This circuit board stands upright as the front and face of a toy robot. It needs two ears with room for a signal light each. Datum: midway between the two motor bosses, x sideways, y up.

- Motor bosses: 10 mm round at x = ±11.4, standing 1.5 mm proud of the surface behind the board.
- Anchors: two 6 mm round spacers lie across the middle, 30 mm behind, at y = ±8.75.
- Skid: an M5 cap nut, 10 mm high, core 4.13 mm, opening upward at x = 0, y = -14.6.
- Floor lamps: legs 2.54 mm apart at (±18.7, -11.5), leaning 30 degrees, tips inward. Axis 1.2 mm in front of the face, flange 5.8 mm.
- Floor sensors: same leg pitch at (±8.0, -13.6), leaning 15 degrees, tips outward. Axis 2.2 mm in front of the face, flange 3.8 mm.
- Sockets behind: two pins 2.0 mm apart at (23, 18), (30, 13.5) and (±29, -9.5).

Width is limited to 120 mm. The skid carries under 1 N. Indoor use, 30,000 a year.

The part is a circuit board anyway, so its outline can do the mechanical work at almost no cost: 1.6 mm FR4, routed to shape.

Two 10.2 mm holes drop over the motor bosses and locate the board. The bosses end 0.1 mm below its face and look like eyes. Three slots between them leave two webs 4.5 mm high. A 2.5 mm cable tie round each web and the spacer behind it pulls the board home.

At the chin a tab 3.6 mm wide slips into the cap nut to be soldered. It measures 3.94 mm over its corners, inside the 4.13 mm core. A 10.4 mm notch clears the nut's hexagon.

The lamps' flanges reach 1.7 mm behind the face, deeper than the board is thick, so each lamp lies in a 7 mm notch. The sensors sit clear in front and need only leg holes.

The ears are discs of 19.6 mm on 9 mm necks, 106.6 mm over both.

The part in build123d (millimetres):

```python
"""Face board."""

import math
from build123d import *

PLAY = 0.2  # on the diameter of the holes over the motor bosses
NOSE_UP = 5  # degrees, as it stands on the skid
SPACER_L = 4
CASE_H = 9.4
MOTOR_FACE = -25  # where the can seats
MOTOR_L = 25
EYE_D = 10
STRAP_T = 0.8
TYRE_BORE, TYRE_CORD = 34, 3  # O-ring 32 x 3, as stretched by 6 % into its groove
BOARD_T = 1.6
FACE_W, CHIN, CHEEK_R, CROWN_TOP, TEMPLE = 72, -17.5, 14, 26.5, 19
EAR_AT, EAR_R, NECK_W, NECK_ANGLE = (43.5, 30.5), 9.8, 9, 48
ROUTER_R = 1
TIE_WEB, TIE_SLOT = (1.1, 5.6), (3.6, 1.3)  # each passes round one web between the eyes
SPOT_X = 11  # on each side, lamp and sensor are aimed at one spot on the floor
LAMP_TILT = -30
LAMP_PADS = 15.4
SENSOR_OUT = 2.2
SENSOR_TILT = 15
SENSOR_PADS = 11.6
LAMP_NOTCH = (7, 2)  # its width, and the web to the lamp's pads
LEG_PITCH = 2.54
LEG_HOLE = 0.9
SOCKETS = {"battery": (23, 18), "speaker": (30, 13.5), "left motor": (29, -9.5), "right motor": (-29, -9.5)}
SOCKET_PITCH = 2
SOCKET_HOLE = 0.75
NUT_H = 10
NUT_DOME = 7.6
SKID_NOTCH, SKID_TAB = 10.4, (3.6, 5)  # the tab, 3.94 over its corners, slips into the nut's core of 4.13
AXLE_Z = TYRE_BORE / 2 + TYRE_CORD
DRIVE_X = SPACER_L / 2 + CASE_H
BOARD_Y = MOTOR_FACE - MOTOR_L - STRAP_T
SKID_TOP = NUT_H - NUT_DOME / 2 + (NUT_DOME / 2 - AXLE_Z + (BOARD_Y - BOARD_T / 2) * math.sin(math.radians(NOSE_UP))) / math.cos(math.radians(NOSE_UP))
SPOT_Y = ((BOARD_Y - BOARD_T - SENSOR_OUT) * math.sin(math.radians(NOSE_UP)) - AXLE_Z) / math.cos(math.radians(NOSE_UP))
LAMPS = [Location((side * SPOT_X, SPOT_Y), side * LAMP_TILT) * Pos(0, LAMP_PADS) for side in (1, -1)]  # on the board, left and right
SENSORS = [Location((side * SPOT_X, SPOT_Y), side * SENSOR_TILT) * Pos(0, SENSOR_PADS) for side in (1, -1)]


def board_outline():
    with BuildSketch() as face:
        with BuildLine() as edge:
            Polyline((-FACE_W / 2, TEMPLE), (-FACE_W / 2, CHIN), (FACE_W / 2, CHIN), (FACE_W / 2, TEMPLE))
            ThreePointArc((FACE_W / 2, TEMPLE), (0, CROWN_TOP), (-FACE_W / 2, TEMPLE))
        make_face()
        fillet(face.vertices().group_by(Axis.Y)[0], CHEEK_R)
        for side in (1, -1):
            with Locations((side * EAR_AT[0], EAR_AT[1])):
                Circle(EAR_R)
                Rectangle(2.5 * EAR_R, NECK_W, rotation=90 - side * (90 - NECK_ANGLE), align=(Align.MAX, Align.CENTER))
        fillet(face.vertices().filter_by(lambda v: 0 < v.Y < EAR_AT[1]), ROUTER_R)
        with Locations(*LAMPS), Locations((0, -LAMP_NOTCH[1])):
            RectangleRounded(LAMP_NOTCH[0], LAMP_PADS, ROUTER_R / 2, align=(Align.CENTER, Align.MAX), mode=Mode.SUBTRACT)
        fillet(face.vertices().group_by(Axis.Y)[0].filter_by(lambda v: abs(v.X) < FACE_W / 2 - CHEEK_R - 0.1), ROUTER_R / 2)
        with Locations((0, SKID_TOP)):
            Rectangle(SKID_NOTCH, NUT_H, align=(Align.CENTER, Align.MAX), mode=Mode.SUBTRACT)
            Rectangle(*SKID_TAB, align=(Align.CENTER, Align.MAX))
        chamfer(face.vertices().group_by(Axis.Y)[0], 0.5)
        with Locations((DRIVE_X, 0), (-DRIVE_X, 0)):  # eyes: the bosses of the size 130 motors
            Circle((EYE_D + PLAY) / 2, mode=Mode.SUBTRACT)
        RectangleRounded(TIE_SLOT[0], 2 * TIE_WEB[0], ROUTER_R / 2, mode=Mode.SUBTRACT)
        with GridLocations(0, 2 * TIE_WEB[1] + TIE_SLOT[1], 1, 2):
            RectangleRounded(*TIE_SLOT, ROUTER_R / 2, mode=Mode.SUBTRACT)
    return face.sketch


with BuildPart() as board:
    extrude(board_outline(), BOARD_T, dir=(0, 0, 1))
    with Locations(*LAMPS, *SENSORS):
        with GridLocations(LEG_PITCH, 0, 2, 1):
            Hole(LEG_HOLE / 2)
    with Locations(*SOCKETS.values()):
        with GridLocations(SOCKET_PITCH, 0, 2, 1):
            Hole(SOCKET_HOLE / 2)

result = board.part
```
